On a 15 mm shaft journal sit two 6002 ball bearings, 9 mm wide and 59 mm apart from middle to middle, and a locknut presses the whole stack together with about 2 kN. This part passes that force from one inner ring to the other and turns with them; the inner rings' faces end at 20.4 mm diameter, and beyond them are parts that stand still. The yearly need is 400.

The gap between the rings is 59 - 9 = 50 mm, so that is the length, and the only dimension that matters. Both ends are faced to it after parting off, because a slanted end would tilt the rings.

An outside diameter of 18 mm keeps the sleeve well inside the 20.4 mm of the inner rings, clear of everything that stands still. The bore is 15.1 mm, so it slides over the journal and leaves the centring to the bearings.

Chamfers of 0.3 mm on the outer edges leave about 59 mm² of end face. Not all of it touches: the rings' own corners at the bore are rounded by 0.3 to 0.6 mm, so contact begins at up to 16.2 mm diameter and shrinks to about 32 mm². At 2 kN that is 63 MPa at worst, which 6061-T6 with its yield strength of about 275 MPa bears easily, so a turned aluminium sleeve will do.

The model, in FreeCAD:

```python
"""Bearing spacer."""

import FreeCAD as App
import Part
from FreeCAD import Vector

JOURNAL_D = 15
BEARING_W = 9
BEARING_SPAN = 59
COLLAR_D = 18
SPACER_BORE = JOURNAL_D + 0.1
SPACER_CHAMFER = 0.3
BEARING_SPACER_L = BEARING_SPAN - BEARING_W

outside = COLLAR_D
bore = SPACER_BORE
height = BEARING_SPACER_L

body = Part.makeCylinder(outside / 2, height)
rims = [e for e in body.Edges if isinstance(e.Curve, Part.Circle)]
body = body.makeChamfer(SPACER_CHAMFER, rims)

result = body.cut(Part.makeCylinder(bore / 2, height))
Part.show(result)
```
